We need the top housing of a mains-powered ultrasonic generator, 1,000 a year. Steel moulds this size are ruled out. Millimetres: x forward from the chassis's rear face, y left, z from the bench.

The chassis, 256 long and 244 wide, reaches z 114, then falls at 25 degrees from x 78. Five blocks 16 wide tie the cover down: at the rear wall, y -70, -10 and 102, and at (244,±72). Keep clear of the fan (in the wall at y -122, x 6 to 86, to z 92), rod socket (to z 87) and 12 mm rod, 17 behind the wall.

Beakers of 50 and 70 mm, up to 12 N, stand at (54,-70).

Controls, on the slope from (199,0,62), across and up: M9 potentiometers, lug 10.5 right (0 and ±69, 1); square 15.4 switches (±13,-47), gripping 1.5 to 2.5; lamp bar 82×3.5 (0,89); lamps 14×6 (0,52), (±44,63.5); board posts, 7 across (±62, 54 and 96).

Splashes, detergent, 70% ethanol.

With no large steel mould allowed, the cover is formed hot from 6 mm ABS V0 sheet and then routed. Over a form up to 114 mm high the sheet stretches to about twice its area, so 6 mm leaves about the 3 mm drawn, and 3 mm would leave only 1.5. It is blown up before it is drawn down, so that it thins evenly. The grade resists flame beside mains parts, and blocks of the same plastic can be cemented to it.

Walls have at least 3 degrees of draft. Steps in the panel lean 40 degrees, with rims rounded 5 mm, so the hot sheet can follow them. The control field is sunk 4 mm; the lamps' island stands 6.5 mm above it and the switches' pocket 3 mm below.

The beaker recess is 84 mm across before rounding and 6 mm deep, less at the front where the deck bends down. Its flat floor is 71.6 mm across, so a 70 mm beaker stands level. A 50 mm one can shift about 11 mm each way.

At the rear the skirt stops at z 97, above fan and socket, and 1.5 mm short of the rod. Inside, the pocket's floor is routed to 2 mm for the switches' barbs.

The model, in CadQuery:

```python
"""Cover. Here x runs backward from the chassis's rear face, so the brief's x is -x; y is to the left of a user who faces the front."""

from math import cos, radians, sin, tan
import cadquery as cq

SHEET = 1.9
CHASSIS_TOP = 114
WALL, SLOPE, KNEE_R = 3, 25, 100
DECK = CHASSIS_TOP + WALL  # it lies on the rear and side walls
SIDE_HALF, SIDE_X, SIDE_R = 144, -150, 2200
NOSE_X, NOSE_R, TAIL_X = -289, 330, 9.5
DRAFT, TAIL_DRAFT, CORNER_R, EDGE_R = 3, 12, 11, 7
ROUND_R, HOLLOW_R = 5, 2.5  # the steps of the panel are rounded for the hot sheet
SKIRT_Z, SKIRT_KNEE, SKIRT_R = 97, -86, 90
TOE_X, TOE_Z, TOE_TOP, TOE_R = -239, 7, (-235, 29), 32
RECESS, RECESS_D, RECESS_DEPTH = (-54, -70), 84, 6
PANEL = cq.Plane(origin=(-199, 0, 62), xDir=(0, -1, 0), normal=(-sin(radians(SLOPE)), 0, cos(radians(SLOPE))))
RIM_H, ISLAND_H, POCKET_DEPTH, FLANK = 4, 6.5, 3, 40
FIELD_FRONT, FIELD_CORNER, FIELD_BACK = -88, (126, -58), (123, 78)
NOTCH_FRONT, NOTCH_CORNER = 25, (85, 37)
ISLAND_FRONT, ISLAND_BACK, ISLAND_HALF, ISLAND_SAG = 37, 112, 74, 9
POCKET_Y, POCKET_W, POCKET_H = -47, 58, 35
MARGIN = 2
KNOB_PITCH, KNOB_Y = 69, 1
KNOBS = {"power": (-KNOB_PITCH, KNOB_Y), "timer": (0, KNOB_Y), "pulser": (KNOB_PITCH, KNOB_Y)}
POT_LUG = 10.5
POT_HOLE = 9.5
LUG_HOLE = 3.2
BUTTONS = [(x, POCKET_Y) for x in (-13, 13)]
BUTTON_CUT = 15.4
BAR_Y = 89
BAR_W = 82
BAR_H = 3.5
LAMPS, LAMP_W, LAMP_H = [(-44, 63.5), (0, 52), (44, 63.5)], 14, 6
WINDOW_LAP = 1.5
BUTTON_LAND, BUTTON_WALL = 19, 2  # routed to thickness for the switches' barbs
BLOCK = 16
BLOCK_R = 2
SEAT, SEAT_PLAY = 0.6, 0.2  # routed seats place the blocks and posts in the cover
REAR_BLOCKS = (-10, 102)
REAR_BLOCK, RECESS_BLOCK = (BLOCK, CHASSIS_TOP + SEAT), (32, CHASSIS_TOP - RECESS_DEPTH + SEAT)  # reach from the rear wall, top
FRONT_BLOCKS = [(-244, y) for y in (-72, 72)]
CONTROL_Y = 73
POSTS = [(x, CONTROL_Y + y) for x in (-62, 62) for y in (-19, 23)]
POST_D = 7


def slope_z(x, above):
    """Height at x of the plane that lies so far above the sunk field."""
    return PANEL.origin.z + (x - PANEL.origin.x) * tan(radians(SLOPE)) + above / cos(radians(SLOPE))


def slope_x(z, above):
    return PANEL.origin.x + (z - slope_z(PANEL.origin.x, above)) / tan(radians(SLOPE))


FRONT_SEATS = [PANEL.toLocalCoords(cq.Vector(x, y, slope_z(x, SEAT / 2 - WALL))).toTuple()[:2] for x, y in FRONT_BLOCKS]
FRONT_SEAT = (BLOCK + SEAT_PLAY, BLOCK / cos(radians(SLOPE)) + SEAT * tan(radians(SLOPE)) + SEAT_PLAY)
REAR_SEATS = [(REAR_BLOCK, REAR_BLOCKS), (RECESS_BLOCK, RECESS[1:])]


def panel(above):
    """The plane that lies so far above the sunk field."""
    return cq.Plane(origin=PANEL.origin + PANEL.zDir * above, xDir=PANEL.xDir, normal=PANEL.zDir)


def level(z):
    return cq.Plane.named("XY", (0, 0, z))


def drawn(plane, outline):
    """A workplane with a flat outline ready to extrude."""
    return cq.Workplane(plane).add(outline.moved(cq.Location(plane))).toPending()


def across(outline):
    """A side view extruded over the whole width."""
    return drawn(cq.Plane.named("XZ", (0, SIDE_HALF + 5, 0)), outline).extrude(2 * (SIDE_HALF + 5))


def round_corners(outline, points, r):
    """Rounds the corners of a flat outline that lie at the points."""
    face = cq.Face.makeFromWires(outline)
    corners = [v for v in face.Vertices() if any((v.Center() - cq.Vector(*p)).Length < 0.01 for p in points)]
    return face.fillet2D(r, corners).outerWire()


def rounded_rects(width, height, r, places):
    return cq.Sketch().push(places).rect(width, height).reset().vertices().fillet(r).reset()


def edges_at(part, plane):
    """The edges that lie in a plane."""
    return part.edges().filter(lambda e: all(abs(plane.toLocalCoords(e.positionAt(t)).z) < 1e-3 for t in (0, 0.5, 1)))


def soften(part, floor, foot_r, rim_r):
    """Rounds the foot and the rim of the hollow that was just cut."""
    foot = edges_at(part, floor).vals()
    sides = part.faces().filter(lambda f: any(e.isSame(o) for e in f.Edges() for o in foot))
    rim = sides.edges().filter(lambda e: min(floor.toLocalCoords(v.Center()).z for v in e.Vertices()) > 1)
    return edges_at(rim.fillet(rim_r), floor).fillet(foot_r)


def field_outline(grow):
    """The sunk field round the knobs, with the notch for the indicator island."""
    (cx, cy), (bx, by), (nx, ny) = FIELD_CORNER, FIELD_BACK, NOTCH_CORNER
    field = (
        cq.Workplane()
        .moveTo(-cx, cy)
        .threePointArc((0, FIELD_FRONT), (cx, cy))
        .lineTo(bx, by)
        .lineTo(nx, by)
        .lineTo(nx, ny)
        .threePointArc((0, NOTCH_FRONT), (-nx, ny))
        .lineTo(-nx, by)
        .lineTo(-bx, by)
        .close()
        .val()
    )
    field = round_corners(field, [(-nx, ny), (nx, ny)], 14)
    field = round_corners(field, [(s * x, y) for s in (-1, 1) for x, y in ((cx, cy), (bx, by), (nx, by))], 4)
    return field.offset2D(grow)[0]


def island_outline(grow):
    front, back = ISLAND_FRONT + ISLAND_SAG, ISLAND_BACK - ISLAND_SAG
    island = (
        cq.Workplane()
        .moveTo(-ISLAND_HALF, front)
        .threePointArc((0, ISLAND_FRONT), (ISLAND_HALF, front))
        .lineTo(ISLAND_HALF, back)
        .threePointArc((0, ISLAND_BACK), (-ISLAND_HALF, back))
        .close()
        .val()
    )
    island = round_corners(island, [(x, y) for x in (-ISLAND_HALF, ISLAND_HALF) for y in (front, back)], 6)
    return island.offset2D(grow)[0]


def pocket_outline(grow):
    r = 9
    return cq.Workplane().center(0, POCKET_Y).rect(POCKET_W - 2 * r, POCKET_H - 2 * r).offset2D(r + grow).val()


def hollow(outline, grow, top, depth):
    """A hollow in the panel with sloping flanks, grow is that of its upper outline."""
    return cq.Workplane(obj=cq.Solid.makeLoft([
        outline(grow).moved(cq.Location(panel(top))),
        outline(grow - depth * tan(radians(FLANK))).moved(cq.Location(panel(top - depth))),
    ]))


def cover_form(w):
    """The cover as a solid block, w under its show face: w = WALL is the forming tool."""
    flank, lean = tan(radians(FLANK)), tan(radians(TAIL_DRAFT))
    inset = w / cos(radians(FLANK))
    plan = cq.Sketch().push([(NOSE_X + NOSE_R, 0)]).circle(NOSE_R - w).reset()
    for s in (-1, 1):
        plan = plan.push([(SIDE_X, s * (SIDE_HALF - SIDE_R))]).circle(SIDE_R - w, mode="i").reset()
    form = cq.Workplane("XY").placeSketch(plan.clean()).extrude(DECK + 5, taper=DRAFT)

    top, tail, nose = DECK - w, TAIL_X - w / cos(radians(TAIL_DRAFT)), NOSE_X - 5
    knee = (slope_x(top, RIM_H - w), top)
    side = cq.Wire.makePolygon([cq.Vector(*p) for p in (
        (nose, 0), (tail + SKIRT_Z * lean, 0), (tail - (top - SKIRT_Z) * lean, top),
        knee, (nose, slope_z(nose, RIM_H - w)))], close=True)
    form = form.intersect(across(round_corners(side, [knee], KNEE_R - w)), clean=True)
    form = form.edges().filter(lambda e: e.BoundingBox().zmin < 0.01 and e.BoundingBox().zmax > 10).fillet(CORNER_R - w)
    roof = form.faces().filter(lambda f: f.normalAt().z > 0.8)
    wall_edges = form.faces().filter(lambda f: abs(f.normalAt().z) < 0.5).edges().vals()
    form = roof.edges().filter(lambda e: any(e.isSame(o) for o in wall_edges)).fillet(EDGE_R - w)

    # Sunk field, indicator island, button pocket
    form = form.cut(hollow(field_outline, MARGIN + (RIM_H + 1 - w) * flank + inset, RIM_H + 1 - w, RIM_H + 1))
    form = soften(form, panel(-w), HOLLOW_R + w, ROUND_R - w)
    island = drawn(panel(-w), island_outline(MARGIN + (ISLAND_H + w) * flank - inset)).extrude(ISLAND_H, taper=FLANK)
    form = edges_at(form.union(island), panel(ISLAND_H - w)).fillet(ROUND_R - w)
    form = form.cut(hollow(pocket_outline, inset - w * flank - MARGIN, -w, POCKET_DEPTH))
    form = soften(form, panel(-POCKET_DEPTH - w), HOLLOW_R + w, ROUND_R - w)

    # Vessel recess
    r = RECESS_D / 2 + inset - w * flank
    floor = DECK - RECESS_DEPTH - w
    recess = cq.Solid.makeCone(r - RECESS_DEPTH * flank, r, RECESS_DEPTH, cq.Vector(*RECESS, floor), cq.Vector(0, 0, 1))
    return soften(form.cut(cq.Workplane(obj=recess)), level(floor), HOLLOW_R + w, ROUND_R - w)


def skirt_outline():
    """What is trimmed from under the skirt, seen from the side."""
    waste = cq.Wire.makePolygon([cq.Vector(*p) for p in (
        (NOSE_X - 5, -5), (40, -5), (40, SKIRT_Z), (SKIRT_KNEE, SKIRT_Z), TOE_TOP, (TOE_X, TOE_Z), (NOSE_X - 5, TOE_Z))],
        close=True)
    waste = round_corners(waste, [(SKIRT_KNEE, SKIRT_Z)], SKIRT_R)
    return round_corners(waste, [TOE_TOP], TOE_R)


cover = cover_form(0).cut(cover_form(WALL)).cut(across(skirt_outline()))

for openings in (
    rounded_rects(BAR_W + 2 * WINDOW_LAP, BAR_H + 2 * WINDOW_LAP, 0.3 + WINDOW_LAP, [(0, BAR_Y)]),
    rounded_rects(LAMP_W + 2 * WINDOW_LAP, LAMP_H + 2 * WINDOW_LAP, 0.3 + WINDOW_LAP, LAMPS),
    rounded_rects(BUTTON_CUT, BUTTON_CUT, 1.6, BUTTONS),
    cq.Sketch().push(list(KNOBS.values())).circle(POT_HOLE / 2).reset(),
    cq.Sketch().push([(x + POT_LUG, y) for x, y in KNOBS.values()]).circle(LUG_HOLE / 2).reset(),
):
    cover = cover.cut(cq.Workplane(panel(-10)).placeSketch(openings).extrude(20))

# Inside: lands for the switches, seats for posts and blocks
seats = [
    (panel(-POCKET_DEPTH - BUTTON_WALL), rounded_rects(BUTTON_LAND, BUTTON_LAND, BLOCK_R, BUTTONS)),
    (panel(ISLAND_H - WALL + SEAT), cq.Sketch().push(POSTS).circle((POST_D + SEAT_PLAY) / 2).reset()),
    (panel(SEAT - WALL), rounded_rects(*FRONT_SEAT, BLOCK_R, FRONT_SEATS)),
]
for (reach, top), places in REAR_SEATS:
    blocks = [(-SHEET - reach / 2, y) for y in places]
    seats.append((level(top), rounded_rects(reach + SEAT_PLAY, BLOCK + SEAT_PLAY, BLOCK_R, blocks)))
for plane, outlines in seats:
    cover = cover.cut(cq.Workplane(plane).placeSketch(outlines).extrude(-WALL / 2))

result = cover
```
